- A thumb button that stops a filter's bowl guard from unscrewing. Pressed inward, it frees the guard.
- Datum: the centre of the round lower end of a slot in the guard's front, on the plane of the button's back.
- Slot: 11.6 mm wide, closed 24.3 mm above the datum. Below +1 mm it narrows to 2.3 mm for 5.3 mm. The guard's inner face is 3.1 mm behind the datum there, with a 9.4 mm wide channel.
- Filter body: a notch in its lip, from +20 to +24 mm. The notch's side wall is 5.8 mm left of centre and starts 1.5 mm behind the datum. The button must catch on it.
- The bowl's wall is 3.9 mm behind the datum.
- Thumb force 20 N at most; it must return by itself and be easy to find.
- It goes in without loose fasteners. 100,000 a year, 0 to 60 °C.

Button, spring and fixing can be one acetal moulding, since acetal bends repeatedly without taking a set. Red makes it easy to find.

A T-foot, 5.4 mm wide on a 2 mm web, slides down the narrow slot and grips behind the wall. From there the 11 mm wide blade, 1.5 mm thick, leans in by 4°. Its 1.2 mm tongue stands in the notch and overlaps the side wall by 1 to 1.2 mm.

Two rails stiffen the blade from about 10 mm up, so the bending stays in the 8.5 mm below them. Pressed at the dimple, 11 mm up, it swings 5° with about 15 N and moves the tongue by 1.4 mm or more, enough to clear the wall. The root then sees 36 MPa, well under acetal's yield. The rails also land on the bowl, which stops a hard push, and they take a twist into the slot's sides. A small bevel on the tip leads it under the lip.

The part in OpenSCAD (millimetres):

```openscad
// Latch.

$fn = 96;

LATCH_TILT = 4;
LATCH_W = 11;
LATCH_T = 1.5;
LATCH_STEP = 17;
DIMPLE_D = 8;
DIMPLE_AT = 11;
DIMPLE_DEPTH = 0.4;
DIMPLE_TAPER = 60;
LATCH_L = 24;
LATCH_ROOT = 1;
LATCH_LEAD = [0.6, 1];
RAIL_W = 1.5;
RAIL = [[0, 9.5], [3.5, 10], [2.6, 18.5], [0.8, 18.6]];  // behind the latch
// the latch's T-foot slides down into the guard
FOOT_W = 5.4;
FOOT_L = 5;
FOOT_Y = 3.1;
FOOT_T = 0.8;
WEB_W = 2;

tongue = LATCH_T - 0.3;
lead_w = LATCH_LEAD[0];
lead_h = LATCH_LEAD[1];
eps = 0.01;

// x across the latch, y up along its tilted back, z out through its front
module latch_back() {
    rotate([90 - LATCH_TILT, 0, 0]) children();
}

module latch_outline() {
    circle(d = LATCH_W);
    translate([-LATCH_W / 2, 0]) square([LATCH_W, LATCH_L]);
}

// leans back by the tilt, with its top edge level
module plate() {
    multmatrix([
        [1, 0, 0, 0],
        [0, 1, tan(LATCH_TILT), 0],
        [0, 0, 1, 0],
        [0, 0, 0, 1]
    ])
        rotate([90, 0, 0])
            linear_extrude(LATCH_T)
                scale([1, cos(LATCH_TILT)]) latch_outline();
}

difference() {
    plate();
    latch_back() {
        // the tongue that stands in the skirt
        translate([-LATCH_W / 2 - eps, LATCH_STEP, tongue])
            cube([LATCH_W + 2 * eps, LATCH_L, 1]);
        // its lead-in under the skirt's lip
        translate([0, LATCH_L, tongue])
            rotate([90, 0, 90])
                linear_extrude(2 * LATCH_W, center = true)
                    polygon([[-2 * lead_h, lead_w], [lead_h, -2 * lead_w], [lead_h, lead_w]]);
        // dimple
        translate([0, DIMPLE_AT, LATCH_T - DIMPLE_DEPTH])
            cylinder(h = DIMPLE_DEPTH,
                     r1 = DIMPLE_D / 2 - DIMPLE_DEPTH * tan(DIMPLE_TAPER),
                     r2 = DIMPLE_D / 2);
    }
}

// rails take a twist into the guard's slot, and land on the bowl when pressed
for (s = [-1, 1])
    translate([s * (LATCH_W - RAIL_W) / 2, 0, 0])
        rotate([90, 0, 90])
            linear_extrude(RAIL_W, center = true) polygon(RAIL);

// the foot wedges on the guard's wall as the tongue snaps under its rim
translate([-WEB_W / 2, -0.5, LATCH_ROOT - FOOT_L])
    cube([WEB_W, FOOT_Y + 1, FOOT_L]);
translate([-FOOT_W / 2, FOOT_Y, LATCH_ROOT - FOOT_L])
    cube([FOOT_W, FOOT_T, FOOT_L]);
```
